- Backs up the one-way clutch of a fishing reel: if the clutch slips, the pawl alone must stop the crank.
- Ratchet: 2 mm thick, 24 teeth, tips at 15 mm radius, roots at 13.4 mm, with radial holding faces and tip lands 2.5° long.
- Pivot: a fixed post of 4.65 mm diameter, 19 mm from the ratchet's axis. Between its shoulder and its head there is 2.1 mm, level with the ratchet.
- A spring pin, 0.5 mm thick, pushes the pawl towards the ratchet. It stands 4.9 mm from the pivot, 83° round from the line that points away from the ratchet's axis, on the nose's side.
- Worst torque on the ratchet: 17.8 N m, arriving as a shock.
- It clicks over the teeth whenever the angler winds, in grease and some salt water.
- 10,000 a year.

At the teeth, 17.8 N m is 17,800 / 14.3 = about 1,250 N, so the pawl works as a short strut in hardened 420 stainless. It is 2 mm thick throughout, to match the ratchet and leave 0.1 mm of end play.

The hub is 7.2 mm across with a 4.8 mm bore, which gives 0.15 mm of play on the post. That leaves a 1.2 mm wall, thinner than the plate and risky to punch. Metal injection moulding makes it without trouble, and the even thickness suits the process.

The nose meets the tooth 26° round from the pivot. There the thrust passes 2.8 mm inside the pivot, so load draws the nose deeper instead of throwing it out. The nose reaches 1.45 mm into the 1.6 mm tooth and bears about 430 MPa. The belly clears the next tip by 0.2 mm.

A flat back, tangent to the hub, gives the spring pin a face to push on.

The part in CadQuery (millimetres):

```python
"""Pawl. Its X points away from the drive shaft."""

from math import cos, radians, sin
import cadquery as cq

RATCHET_T = 2
RATCHET_R = 15
RATCHET_ROOT = 13.4
RATCHET_TEETH = 24
RATCHET_LAND = 2.5
PAWL_RADIUS = 19
PAWL_LEAD = 26
PAWL_HUB_R = 3.6
PAWL_BACK = 45
PAWL_BORE = 4.8


def polar(r, angle, centre=(0, 0)):
    return centre[0] + r * cos(radians(angle)), centre[1] + r * sin(radians(angle))


shaft, heel = (-PAWL_RADIUS, 0), polar(PAWL_HUB_R, PAWL_BACK)
belly = polar(RATCHET_R + 0.2, PAWL_LEAD - 360 / RATCHET_TEETH + RATCHET_LAND + 1, shaft)
nose = [polar(r, PAWL_LEAD, shaft) for r in (RATCHET_R + 1, RATCHET_ROOT + 0.15)]

arm = (
    cq.Workplane("XY")
    .polyline([heel, polar(6, PAWL_BACK + 90, heel), *nose, belly, (0.5 - PAWL_HUB_R, 0)])
    .close()
    .extrude(RATCHET_T)
)
pawl = (
    cq.Workplane("XY")
    .circle(PAWL_HUB_R)
    .extrude(RATCHET_T)
    .union(arm)
    .faces(">Z")
    .workplane(origin=(0, 0, 0))
    .hole(PAWL_BORE)
)

result = pawl
```
